The microscope of a bench hardness tester needs one body that holds three pieces of glass in line; 400 are made a year. From the point where the vertical test axis meets the deck, a 15 x 20 x 2 mm mirror centred 10 mm up must turn the rising light forward along a line 12° above level. A 15 mm splitter cube sits 25 mm along that line and takes lamp light from the left, and a 20 x 24 x 1 mm plate splitter, where the line is 63 mm in front of the axis, sends part of it straight up; beams are 9 mm wide. M4 threads in the deck lie 24 mm in front, 17.5 to either side, and a moving stirrup straddles the mirror with 18 mm between its legs.

All the angles belong in one piece, so that on the machine only the block has to be lined up, and not each glass. The block is milled from 6061 and anodised black against stray light.

To turn vertical light to 12° above level, the mirror must stand at (90 + 12) / 2 = 51° to the deck. The plate splitter reverses the same turn, so its face is parallel, and both are milled in one clamping.

- **Beam ways.** A 10 mm bore follows the line of sight; 9.5 mm bores lead up from the objective and up to the camera.
- **Cube.** A 21.3 mm bore from the side centres it by its edges, since its diagonal is 21.2 mm. The bore doesn't keep it from turning, so it is glued before the plate splitter, with a flat-ended 10 mm plug pushed down the beam way from the front to hold its face square until the glue has set.
- **Nose.** The body is 24 mm wide, but 16 at the mirror, 1 mm clear of each leg of the stirrup.
- **Foot.** A flange 45 mm wide and 4 thick takes both M4 screws from above. Their 4.5 mm holes let the whole block turn 0.8° either way on the deck (0.5 mm over 35), so before they are tightened it is turned until the beam way looks concentric through a peephole in the eyepiece's bore.

CAD program (build123d, mm):

```python
"""Optics block."""

from math import cos, radians, sin, tan
from build123d import *

Y = Vector(0, 1, 0)
Z = Vector(0, 0, 1)
CUT = Mode.SUBTRACT
CLEAR = {2: 2.4, 2.5: 2.9, 3: 3.4, 4: 4.5, 5: 5.5, 6: 6.6}


def span(size, middle=0):
    return middle - size / 2, middle + size / 2


def grid(xs, ys, z=0):
    return [Vector(x, y, z) for x in xs for y in ys]


def at(origin, z_dir=Z, x_dir=None):
    """The place of a piece whose own z points along z_dir."""
    return Location(Plane(origin=origin, x_dir=x_dir, z_dir=z_dir))


PORT_X = -63
LEDGE_Z = 411
PLATE_T = 6
PLATE = (-34, 186, 68)
DECK_Z = LEDGE_Z + PLATE_T
MIRROR_Z, OPTIC_TILT = 427, 12
SIGHT = Vector(-cos(radians(OPTIC_TILT)), 0, sin(radians(OPTIC_TILT)))
MIRROR_SLOPE = 45 + OPTIC_TILT / 2
MIRROR_AT = Z * MIRROR_Z
CUBE, CUBE_SEAT, CUBE_U, BEAM_D = 15, 21.3, 25, 10
CUBE_AT, SPLITTER_AT = MIRROR_AT + SIGHT * CUBE_U, MIRROR_AT + SIGHT * (PORT_X / SIGHT.X)
OPTICS_SCREWS, OPTICS_FOOT, OPTICS_W, OPTICS_NOSE_X, OPTICS_NOSE_W = grid([-24], (-17.5, 17.5)), 4, 24, -12.8, 16
OPTICS_FOOT_SIZE, MIRROR_SEAT, SPLITTER_SEAT = (16, 45), (-8.5, 9), (-10, 10)


def outline(corners, plane=Plane.XY):
    """A sketch through corners (u, v) or (u, v, radius); a negative radius is a chamfer."""
    with BuildSketch(plane) as sketch:
        Polygon(*[c[:2] for c in corners], align=None)
        for u, v, radius in [c for c in corners if len(c) > 2]:
            corner = sketch.vertices().sort_by_distance((u, v, 0))[0]
            fillet(corner, radius) if radius > 0 else chamfer(corner, -radius)
    return sketch.sketch


def slab(xs, ys, zs, radius=0, place=Location(), mode=Mode.ADD):
    """A block or pocket between the given limits, with its upright corners rounded."""
    corners = [(xs[i], ys[j], radius)[:3 if radius else 2] for i, j in ((0, 0), (1, 0), (1, 1), (0, 1))]
    plane = Plane(place).offset(zs[0])
    extrude(outline(corners, plane), zs[1] - zs[0], dir=plane.z_dir, mode=mode)


def across(corners, y0, y1, mode=Mode.ADD):
    """Extrudes a side outline of (x, z) from y0 to y1."""
    extrude(outline(corners, Plane.XZ.offset(-y0)), y1 - y0, dir=Y, mode=mode)


def pins(places, along, d, length, mode=Mode.ADD):
    with Locations(*[at(p, along) for p in places]):
        Cylinder(d / 2, length, align=(Align.CENTER, Align.CENTER, Align.MIN), mode=mode)


def holes(places, along, d, depth):
    pins(places, along, d, depth, CUT)


def up(points, z):
    return [Vector(p) + Z * z for p in points]


mirror, cube, splitter = up([MIRROR_AT, CUBE_AT, SPLITTER_AT], -DECK_Z)
run = 1 / tan(radians(MIRROR_SLOPE))
rear, front = [[(centre.X - rise * run, centre.Z + rise) for rise in seat] for centre, seat in ((mirror, MIRROR_SEAT), (splitter, SPLITTER_SEAT))]
with BuildPart() as block:
    across([(PLATE[0], 0), (rear[0][0], 0), *rear, (OPTICS_NOSE_X, rear[1][1], 4.3), (OPTICS_NOSE_X, front[1][1]), *front[::-1]], *span(OPTICS_W))
    for s in (-1, 1):
        slab((OPTICS_NOSE_X, 10), (s * OPTICS_NOSE_W / 2, s * OPTICS_W / 2), (0, 40), mode=CUT)  # the nose reaches into the stirrup
    slab(span(OPTICS_FOOT_SIZE[0], OPTICS_SCREWS[0].X), span(OPTICS_FOOT_SIZE[1]), (0, OPTICS_FOOT))
    holes(OPTICS_SCREWS, Z, CLEAR[4], OPTICS_FOOT)
    holes([mirror - SIGHT * 10], SIGHT, BEAM_D, 100)
    holes([(0, 0, 0), splitter - Z * 8], Z, BEAM_D - 0.5, 25)
    holes([cube - Y * CUBE / 2], Y, CUBE_SEAT, 20)  # centres the cube by its edges

result = block.part
```
